- The last piece of a hydrogen relief line. It must throw the gas 45° upward whether the case lies on its back or stands on its wheels, which means outward and toward the lid.
- Datum: the face of a fixed elbow inside the case, tapped G1/8 for at least 5 mm. The thread's start is random, yet the jet's direction must come out right.
- The case's outer surface is 6.3 mm from that face, with a 25 mm hole. A rubber grommet of 19 mm bore fills the hole, from 1.3 to 8.3 mm, and must seal round the nozzle against rain.
- It is fitted from outside, through that grommet.
- A push-in dust plug for a 6 mm hole, with a 9 mm rim, closes the mouth until the gas blows it out.
- Estimated 15 bar and 35 N of thrust.
- 1,200 a year, exposed to weather.

The mouth has to point at the lid wherever the thread happens to start. So the shoulder stays 1.5 mm off the elbow's face instead of tightening on it. That is more than the thread's pitch of 0.907 mm, and leaves a full turn for aiming. Locking sealant then holds and seals the thread.

The nozzle is turned from 303, which cuts freely and stands weather. Its body is 20 mm across, so the 19 mm grommet grips it all round, and the cylindrical part reaches 9 mm out, just past the grommet's lip.

Outside that, the end is a 45° cone. The 6 mm mouth is drilled square into it, which sets the jet's angle and gives the dust plug's rim a seat. Inside, it meets a 6 mm bore on the axis.

The thrust's sideways part, 25 N, acts 6 mm from the undercut behind the thread: 150 N mm / 43 mm³ = 3.5 MPa.

The model, in FreeCAD:

```python
"""Relief nozzle. Z = 0 at the elbow's face; its mouth lies square in the cone, toward -Y. It is set in locking thread sealant, with the mouth toward the lid."""

import FreeCAD as App
import Part
from FreeCAD import Vector

OUTLET_D = 20
NOZZLE_BORE, NOZZLE_THREAD, NOZZLE_UNDERCUT, NOZZLE_BODY, NOZZLE_CONE = 6, 5, (8.4, 1.5), 9, 7
NOZZLE_KNEE, JET = NOZZLE_BODY + NOZZLE_CONE - OUTLET_D / 2, Vector(0, -1, 1)
G18_D = 9.73


def facing(at, way):
    """A place whose Z axis points that way."""
    return App.Placement(at, App.Rotation(Vector(0, 0, 1), way))


def turned(profile):
    """A piece of revolution about Z, from corners (r, z)."""
    points = [Vector(u, 0, v) for u, v in profile]
    face = Part.Face(Part.makePolygon(points + points[:1]))
    return face.revolve(Vector(0, 0, 0), Vector(0, 0, 1), 360)


r, bore, (waist, wide), top = OUTLET_D / 2, NOZZLE_BORE / 2, NOZZLE_UNDERCUT, NOZZLE_BODY + NOZZLE_CONE
nozzle = turned([(0, -NOZZLE_THREAD), (G18_D / 2 - 0.5, -NOZZLE_THREAD), (G18_D / 2, 0.5 - NOZZLE_THREAD), (G18_D / 2, 0), (waist / 2, 0), (waist / 2, wide),  # G1/8
                 (r - 1, wide), (r, wide + 1), (r, NOZZLE_BODY), (r - NOZZLE_CONE, top), (0, top)])
nozzle = nozzle.cut(turned([(0, -NOZZLE_THREAD), (bore, -NOZZLE_THREAD), (bore, NOZZLE_KNEE + 0.9), (0, NOZZLE_KNEE + 2)]))
jet = turned([(0, -0.6 * bore), (bore, 0), (bore, OUTLET_D), (0, OUTLET_D)])
nozzle = nozzle.cut(jet.transformed(facing(Vector(0, 0, NOZZLE_KNEE), JET).toMatrix()))

result = nozzle.removeSplitter()
Part.show(result)
```
